This arm links the pan and roll motors of a drone's camera mount. Origin: pan axis at the pan motor's fixed face, y to the rear, z up.

Both motors are 23 mm across and 14 long, with a 4 mm hollow shaft and four M2 screws on a 12 mm circle. The pan motor's turning end is at z = -14. The roll motor's foot faces back at y = 52, its axis level at z = -72. Thin leads run from shaft to shaft and mustn't snag. The roll motor's own two, 0.8 mm thick, leave its foot 7 mm above the axis. Behind each motor a cap with a 17.9 mm plug, 1.2 deep, closes the arm.

The camera sweeps a ball of 41 mm radius round y = -16, z = -72. Near x = 0 its yoke reaches z = -44, back to y = 41. About 200 g hangs on the arm; landings reach 3 g.

Limit pan just past 170 degrees each way against a fixed peg at y = 13.7 to 17.7, 2.2 wide, 3 deep. Limit roll just past 45 against two yoke lugs, 2.5 wide, y = 44 to 48, radius 12.3 to 16.3, 58 degrees either side of straight down. 100 a year.

The leads must run inside a bent arm from one shaft to the other. A closed duct with two bends can't be milled or simply moulded, but nylon powder printing makes it in one piece, and 100 a year needs no tool. PA12 is light and tough enough.

Two cups, 26.5 mm across, hold the motors, each on a 2 mm deck with room behind for screw heads and leads. Between them runs a crank of 15 x 8 mm that goes back, slopes down and drops behind the camera's sweep. A 4 mm square duct follows it. The front has a shallow channel, 9 mm wide and 1 deep.

At 3 g the 200 g weigh 5.9 N. Acting 72 mm from the elbow, they bend it with 0.42 N m, or about 4 MPa.

A 2.2 mm lug on the upper cup meets the fixed peg at about 171 degrees. A 2.5 mm peg under the lower cup meets the yoke's lugs at 48.

The part in CadQuery (millimetres):

```python
"""Pan arm. About the pan axis; the pan motor's fixed face, the brief's z = 0, lies here at z = 208."""

import math
import cadquery as cq

CLEAR = {2: 2.4, 2.5: 2.9, 3: 3.4, 4: 4.5, 5: 5.5}
LOW_PLATE_Z = 217.5
GBASE = (36, 80, 9.5)
GMOTOR_L = 14
GMOTOR_BORE = 4
GMOTOR_PCD = 12
LEAD_R = 7
LEAD_HOLE = 2.2
PAN_Y = -104
PAN_TOP = LOW_PLATE_Z - GBASE[2]
PAN_BOTTOM = 181
CUP_D = 26.5
CUP_BORE = 24
DECK_T = 2
CAP_BORE = 18
ROLL_Z = 136
ROLL_FACE = -66
ROLL_SEAM = -56
ROLL_BACK = -44
CRANK_W, CRANK_T, CRANK_KNEE, CRANK_ELBOW, DUCT = 15, 8, (-82, 186), (-48, 157), 4
SEAM = (0.6, 0.3)
PAN_SEAM = 7
CRANK_CHANNEL = (9, 1)
PAN_STOP = (2.2, 4, 3)
ROLL_STOP = (2.5, 4, 2.5)


def brick(x0, x1, y0, y1, z0, z1):
    return cq.Workplane("XY", origin=((x0 + x1) / 2, (y0 + y1) / 2, (z0 + z1) / 2)).box(
        abs(x1 - x0), abs(y1 - y0), abs(z1 - z0))


def band_side(points, offset, radius):
    """One side of a band: its ends and, between them, the two ends of each corner's arc."""
    ways = []
    for (x0, y0), (x1, y1) in zip(points, points[1:]):
        length = math.hypot(x1 - x0, y1 - y0)
        ways.append(((x1 - x0) / length, (y1 - y0) / length))

    def beside(point, way, along=0):
        return (point[0] + way[0] * along - way[1] * offset, point[1] + way[1] * along + way[0] * offset)

    side = [beside(points[0], ways[0])]
    for corner, u, v in zip(points[1:-1], ways, ways[1:]):
        setback = radius * math.tan(math.acos(u[0] * v[0] + u[1] * v[1]) / 2)
        side += [beside(corner, u, -setback), beside(corner, v, setback)]
    return side + [beside(points[-1], ways[-1])]


def band(points, width, radius, across):
    """A strip of even width along a line with rounded corners, in the YZ plane, extruded evenly to both sides."""
    left = band_side(points, width / 2, radius)
    right = band_side(points, -width / 2, radius)[::-1]
    strip = cq.Workplane("YZ").moveTo(*left[0])
    for side in (left, right):
        if side is right:
            strip = strip.lineTo(*side[0])
        for k, point in enumerate(side[1:]):
            strip = strip.tangentArcPoint(point, relative=False) if k % 2 else strip.lineTo(*point)
    return strip.close().extrude(across / 2, both=True)


def motor_cup(body, plane, face, room):
    """Cuts a motor's pocket on one side of a deck and, on the other, the room for its screws and the wire."""
    deck = cq.Workplane(plane, origin=face)
    return (
        body
        .cut(deck.circle(CUP_BORE / 2).extrude(GMOTOR_L))
        .cut(deck.workplane(offset=-DECK_T).circle(CAP_BORE / 2).extrude(-room))
        .cut(deck.circle((GMOTOR_BORE + 1) / 2).extrude(-DECK_T))
        .cut(deck.polarArray(GMOTOR_PCD / 2, 45, 360, 4).circle(CLEAR[2] / 2).extrude(-DECK_T))
    )


knee, elbow = (CRANK_KNEE[0] - PAN_Y, CRANK_KNEE[1]), (CRANK_ELBOW[0] - PAN_Y, CRANK_ELBOW[1])
path = [(6, knee[1]), knee, elbow, (elbow[0], ROLL_Z + 6)]
(w, l, h), face, rim = ROLL_STOP, ROLL_SEAM - PAN_Y + 0.5, ROLL_Z - CUP_D / 2

arm = cq.Workplane("XY", origin=(0, 0, PAN_BOTTOM - 0.5)).circle(CUP_D / 2).extrude(PAN_TOP - PAN_BOTTOM)

# a fine groove round the pan cup
seam = (
    cq.Workplane("XY", origin=(0, 0, PAN_BOTTOM + PAN_SEAM))
    .circle(CUP_D / 2 + 1)
    .circle(CUP_D / 2 - SEAM[1])
    .extrude(SEAM[0])
)
arm = arm.cut(seam)
arm = arm.union(brick(-PAN_STOP[0] / 2, PAN_STOP[0] / 2, 1 - CUP_D / 2, -CUP_D / 2 - PAN_STOP[1] / 2,
                      PAN_TOP - 0.5 - 2 * PAN_STOP[2], PAN_TOP - 0.5))
arm = arm.union(band(path, CRANK_T, 6, CRANK_W))

# the channel in the arm's front
inner = [(elbow[0] + (knee[0] - elbow[0]) / 3, elbow[1] + (knee[1] - elbow[1]) / 3), elbow, path[-1]]
front = (
    cq.Workplane("YZ")
    .polyline([(0, ROLL_Z), path[-1], elbow, knee, path[0]])
    .close()
    .extrude(CRANK_CHANNEL[0], both=True)
)
channel = (
    band(inner, CRANK_T + 1, 6, CRANK_CHANNEL[0])
    .cut(band(path, CRANK_T - 2 * CRANK_CHANNEL[1], 6, 2 * CRANK_CHANNEL[0]))
    .intersect(front)
)
arm = arm.cut(channel)

arm = arm.union(cq.Workplane("XZ", origin=(0, face, ROLL_Z)).circle(CUP_D / 2).extrude(-(ROLL_BACK - ROLL_SEAM)))
arm = arm.union(brick(-w / 2, w / 2, face, face + l, rim + 1, rim - h - 0.5))
arm = arm.union(brick(-w / 2, w / 2, face - l, face, rim - 0.5, rim - h - 0.5))
arm = arm.cut(band(path, DUCT, 6, DUCT))

roll_deck = ROLL_FACE + GMOTOR_L - PAN_Y
arm = motor_cup(arm, "XY", (0, 0, PAN_TOP - GMOTOR_L), PAN_TOP - PAN_BOTTOM)
arm = motor_cup(arm, "XZ", (0, roll_deck, ROLL_Z), 10)
arm = arm.cut(cq.Workplane("XZ", origin=(0, roll_deck, ROLL_Z + LEAD_R)).circle(LEAD_HOLE / 2).extrude(-DECK_T))

result = arm
```
